A child switches a toy robot on and off by sliding this piece, which must not come out when it is picked at; 100,000 a year are needed. Heights are from the face of the circuit board: the slide switch under it is 8.6 by 4.4 mm and 4.7 mm high, with a stem 2 mm square that reaches 8.3 mm and moves 1 mm each way from the middle, and the housing wall lies from 5.6 to 7.8 mm, with an opening 15 mm long and 7.2 mm wide centred on the switch.

The knob has to be larger than the opening behind the wall and smaller in it. A flange of 18 by 8.6 mm lies under the wall; even at the end of the 1 mm stroke it still overlaps the opening by 0.5 mm. The body is 12.6 by 6.7 mm, which leaves 0.2 mm at each end of the stroke, so the switch sets the travel and not the wall.

A 2.2 mm square pocket sits loosely on the stem. The knob doesn't strain the switch if the board lies slightly off centre. A shallow pocket, 11 mm long, clears the switch's body over the whole stroke.

Five cross ridges on top give a fingertip grip. Two more pockets core out the body, so that its top doesn't sink. It is ABS, injection moulded in one straight pull and painted.

The part in build123d (millimetres):

```python
"""Switch knob."""

import math
from functools import cache
from build123d import *

DRAFT = 1.0
RIB_DRAFT = 0.6
CUT = Mode.SUBTRACT


def tan(angle):
    return math.tan(math.radians(angle))


def rect(x0, x1, y0, y1, r=0):
    return [(x0, y0, r), (x1, y0, r), (x1, y1, r), (x0, y1, r)]


def outline(points, inset=0.0, z=0.0, slope=0.0):
    """A closed wire through corners (x, y, radius), moved inward by inset, on the plane z + slope * y."""
    if sum(a[0] * b[1] - b[0] * a[1] for a, b in zip(points, points[1:] + points[:1])) < 0:
        points = points[::-1]
    spots, corners = [Vector(p[0], p[1]) for p in points], []
    for k, p in enumerate(spots):
        u, v = (p - spots[k - 1]).normalized(), (spots[(k + 1) % len(spots)] - p).normalized()
        bend = math.atan2(u.cross(v).Z, u.dot(v))
        p = p + Vector(-u.Y - v.Y, u.X + v.X) * (inset / (1 + u.dot(v)))
        r = max(points[k][2] - inset * math.copysign(1, bend), 0.2) if points[k][2] else 0
        run = r * math.tan(abs(bend) / 2)
        corner = [p - u * run, p + (v - u).normalized() * (r / math.cos(bend / 2) - r), p + v * run] if r else [p]
        corners.append([Vector(q.X, q.Y, z + slope * q.Y) for q in corner])
    edges = []
    for corner, after in zip(corners, corners[1:] + corners[:1]):
        edges += [Edge.make_three_point_arc(*corner)] if len(corner) > 1 else []
        edges.append(Edge.make_line(corner[-1], after[0]))
    return Wire(edges)


def stack(points, levels, slope=0.0):
    """An outline carried through levels (z, inset)."""
    return Solid.make_loft([outline(points, inset, z, slope) for z, inset in levels], ruled=True)


def pad(points, z0, z1, inset=0.0, draft=DRAFT, bevel=0.0, slope=0.0):
    """An outline that holds at z0 and narrows toward z1 by the draft (widens, if that is negative)."""
    top = inset + abs(z1 - z0) * tan(draft)
    return stack(points, [(z0, inset), (z1 - math.copysign(bevel, z1 - z0), top), (z1, top + bevel)] if bevel else [(z0, inset), (z1, top)], slope)


@cache
def make_switch_knob():
    """Its flange lies behind the housing's wall, so that it cannot be pulled off. z = 0 is 6.3 mm above the circuit board's face."""
    with BuildPart() as part:
        add([pad(rect(-6.3, 6.3, -3.35, 3.35, 0.8), -1, 3), pad(rect(-9, 9, -4.3, 4.3, 1), -2.1, -0.95)])
        add([pad(rect(x - 0.5, x + 0.5, -2.6, 2.6), 3, 3.6, draft=10) for x in (-4, -2, 0, 2, 4)])
        add([pad(rect(-5.5, 5.5, -2.4, 2.4), -2.1, -1.35), pad(rect(-1.1, 1.1, -1.1, 1.1), -1.35, 2.05, draft=RIB_DRAFT)], mode=CUT)  # over the switch's body and its stem
        add([pad(rect(s * 2.2, s * 4.9, -1.9, 1.9), -1.35, 1.7) for s in (-1, 1)], mode=CUT)
    return part.part


result = make_switch_knob()
```
